The door of a bench-top dry cabinet hangs on two upright hinges. Design the half that stays on the cabinet; we need 2,000 a year.

Measure from the middle of the pin's axis.

- Pin: 6 mm thick, 32 mm between its heads.
- Cabinet: a flat plastic seat 5.1 mm inward of the axis, from 3.6 to 30 mm behind it and 36 mm high. It has two M3 threads, 12.4 mm behind the axis and 8 mm above and below the middle. The screw heads are 5.7 mm wide.
- Door's half: one knuckle at mid-height, 15.4 mm high and 10.2 mm across.

The door swings 195°, until the screw heads of both halves meet about 11 mm from the axis. A 20 N push at the handle, 300 mm out, then pulls each pin away from the cabinet with 20 × 300 / 11 / 2 = 270 N. Hinges are wiped with water and detergent.

Two knuckles, each 8 mm high, hold the pin above and below the door's knuckle. The 16 mm between them leaves it 0.3 mm of play at each end, and the whole leaf fills the 32 mm between the pin's heads.

I cut the leaf by laser from 2 mm stainless steel 304 and curl the knuckles. That needs no blanking die for 2,000 a year, and the steel bears wiping without paint.

The curl is 6.2 mm inside for the 6 mm pin. It turns 300° and ends about 0.5 mm short of the flat leaf. The opening left is narrower than the pin, so the pin cannot pull out sideways.

The full-width plate starts 4.5 mm behind the axis. The door's knuckle reaches 4.05 mm there, so it turns freely.

At the stop the flat of the leaf bends most at the edge of the screw heads, 9.5 mm from the axis: 270 × 9.5 / (32 × 2² / 6) = 120 MPa. The steel yields at about 200 MPa.

The part in CadQuery (millimetres):

```python
"""Frame leaf."""

import cadquery as cq

M3_CLEAR = 3.4
DOOR_T = 14
DOOR_GAP = 3.2
SCREW_PITCH = 16
HINGE_SCREW_Y = 28
LEAF_T, LEAF_H, KNUCKLE_R, KNUCKLE_H, CURL = 2, 32, 3.1, 16, 300
HINGE_Y = DOOR_T + DOOR_GAP / 2


def hinge_leaf(screw_at, knuckles):
    """A leaf that runs to -y from its curled knuckles, each given by its middle and height."""
    notch, outer = 4.5, KNUCKLE_R + LEAF_T
    leaf = (
        cq.Workplane("YZ", origin=(KNUCKLE_R, 0, 0))
        .center(-notch - screw_at / 2, 0)
        .rect(screw_at, LEAF_H)
        .extrude(LEAF_T)
        .edges("|X and <Y")
        .fillet(2)
    )
    screws = (
        cq.Workplane("YZ", origin=(KNUCKLE_R, -screw_at, 0))
        .rarray(1, SCREW_PITCH, 1, 2)
        .circle(M3_CLEAR / 2)
        .extrude(LEAF_T)
    )
    leaf = leaf.cut(screws)
    for z, height in knuckles:
        tab = (
            cq.Workplane("YZ", origin=(KNUCKLE_R, -notch / 2, z))
            .rect(notch, height)
            .extrude(LEAF_T)
        )
        curl = (
            cq.Workplane("XZ")
            .moveTo(outer - LEAF_T / 2, z)
            .rect(LEAF_T, height)
            .revolve(CURL, (0, 0, 0), (0, 1, 0))
        )
        leaf = leaf.union(tab).union(curl)
    return leaf


height = (LEAF_H - KNUCKLE_H) / 2

result = hinge_leaf(HINGE_SCREW_Y - HINGE_Y, [(s * (LEAF_H - height) / 2, height) for s in (-1, 1)])
```
